Below a servo's output, this piece serves as the lower bearing journal and turns the position sensor. Heights are from the deck's top. The nylon deck has a 2.72 mm bore from −2.1 to −0.5 and a 3.8 mm recess above it, whose floor must take a push along the axis. A steel shaft, 1.0 mm across with a flat 0.3 mm from its centre over its last 1.8 mm, comes down to −1.9 and is to stay fixed. A loose gear rests on the piece at 1.05, and a wheel passes 1.025 mm from the axis between 0.1 and 0.9. The sensor's rotor has its top at −8.8 and its floor at −10.9; its slot is 1.3 mm wide, 2.3 mm long and 0.1 mm off centre. The sensor may sit slightly off the axis and bears little side load. The bearing sees 16 N. Annual need: 60,000.

Acetal slides well in nylon and springs without cracking, and this piece needs both, so it is one acetal moulding. The journal bears 16 / (2.7 × 1.6) = 3.7 MPa. It is moulded at 2.685 mm, because pressing in the steel shaft swells it to about 2.7, which leaves 0.02 mm of play.

A 3.5 mm flange rests on the recess's floor and takes the push. Above it a 1.8 mm neck clears the passing wheel by 0.125 mm and carries the loose gear.

The stem below is about 2 mm thick and 6 mm long, slender enough to give when the sensor sits off the axis. Its tail has flats 1.3 mm apart, 0.1 mm off centre like the rotor's slot. A pointed end helps it find the slot, and it stops 0.6 mm above the floor, so thrust never reaches the sensor.

The offset doesn't keep the tail from going in the wrong way round. Turned by half a turn, it lies 2 × 0.1 = 0.2 mm out, but its point is 0.4 × tan 30° = 0.23 mm narrower on each side and still finds the slot, and the stem bends by 0.2 mm under only about 5 N. The sensor then reads half a turn out. So it must be read with the output at mid-travel before the servo is closed, and a piece that went in wrongly lifted and turned.

The part in build123d (millimetres):

```python
"""Sensor coupling. z = 0 is the end of the tail. Journal and flange run in the deck, and the neck carries gear 3."""

from build123d import *

DRAFT = 0.5
DECK_Z = 14.5
LEAD_IN = 0.1
GEAR_GAP = 0.15
PAD_H = 0.1
FACE_2 = 0.8
GEAR_2_Z = DECK_Z + PAD_H
GEAR_3_Z = GEAR_2_Z + FACE_2 + GEAR_GAP
SLIDE = 0.01
PRESS = 0.03
SNUG, RAMP_L = 0.01, 0.4  # how far a socket's flat stands proud, and the ramp that turns the shaft onto it
SENSOR_D = 1.0
SENSOR_Z = 12.6
SENSOR_FLAT, SENSOR_FLAT_L = 0.3, 1.8  # from the axis; at each end
COUPLING_D = 2.7
NECK_D = 1.8
BEARING_Z = 12.4
COUPLING_SWELL = 0.015  # the journal is moulded so much smaller, and grows to size as the sensor shaft is pressed in
THRUST_D, THRUST_T, THRUST_Z = 3.5, 0.4, 14.0  # flange on which a push on the horn passes to the deck
COUPLING_Z, TAIL_D, TAIL_L, TAIL_POINT = 4.2, 2.0, 2.0, 30  # a slender stem reaches down into the potentiometer; its gate's stub clears the floor
TAIL_FLATS, TAIL_OFFSET = 1.3, 0.1  # the flats lie off centre, to match the rotor's slot
UP = (Align.CENTER, Align.CENTER, Align.MIN)
FLIP = (180, 0, 0)


def level(z):
    return Plane.XY.offset(z)


def flatted_socket(diameter, fit, flat, depth, flat_l):
    """Seat for a shaft's flatted end, from a mouth at z = 0 upward. The shaft slides and turns freely
    until the ramp has brought its flat round; only beyond that is the bore larger than the shaft by fit (negative: tight)."""
    guide, ramp = (diameter + SLIDE) / 2, max(depth - flat_l, 0)
    with BuildPart(mode=Mode.PRIVATE) as socket:
        Cylinder(guide, ramp + RAMP_L, align=UP)
        Cylinder((diameter + fit) / 2, depth, align=UP)
        with BuildSketch(Plane.XZ):
            Polygon((flat - SNUG, depth), (flat - SNUG, ramp + RAMP_L), (guide + SLIDE, ramp), (guide + SLIDE, depth), align=None)
        extrude(amount=diameter, both=True, mode=Mode.SUBTRACT)
        Cone(guide + LEAD_IN, guide - SLIDE, LEAD_IN, align=UP)
    return socket.part


def tail_outline(diameter):
    """The two flats by which the coupling turns the potentiometer; they slide in its rotor, size for size."""
    with BuildSketch(mode=Mode.PRIVATE) as tail:
        Circle(diameter / 2)
        with Locations((TAIL_OFFSET, 0)):
            Rectangle(TAIL_FLATS, 2 * diameter, mode=Mode.INTERSECT)
    return tail.sketch


top, thrust, journal = GEAR_3_Z - COUPLING_Z, THRUST_Z - COUPLING_Z, BEARING_Z - 2 * LEAD_IN - COUPLING_Z
with BuildPart() as coupling:
    with BuildSketch(level(RAMP_L)) as tail:
        add(tail_outline(TAIL_D))
    extrude(amount=TAIL_L - RAMP_L)
    extrude(tail.sketch, amount=-RAMP_L, taper=TAIL_POINT)
    with BuildSketch(level(TAIL_L)):
        Circle(TAIL_D / 2)
    extrude(amount=journal - TAIL_L, taper=-2 * DRAFT)
    with BuildPart():
        with Locations((0, 0, journal)):
            bearing = Cylinder((COUPLING_D - COUPLING_SWELL) / 2, thrust - journal, align=UP)
        chamfer(bearing.edges().sort_by(Axis.Z)[0], 2 * LEAD_IN)
    with Locations((0, 0, thrust)):
        Cylinder(THRUST_D / 2, THRUST_T, align=UP)
        Cylinder(NECK_D / 2, top - thrust, align=UP)
    with Locations(Location((0, 0, top), FLIP)):
        add(flatted_socket(SENSOR_D, -PRESS, SENSOR_FLAT, GEAR_3_Z - SENSOR_Z, SENSOR_FLAT_L), mode=Mode.SUBTRACT)

result = coupling.part
```
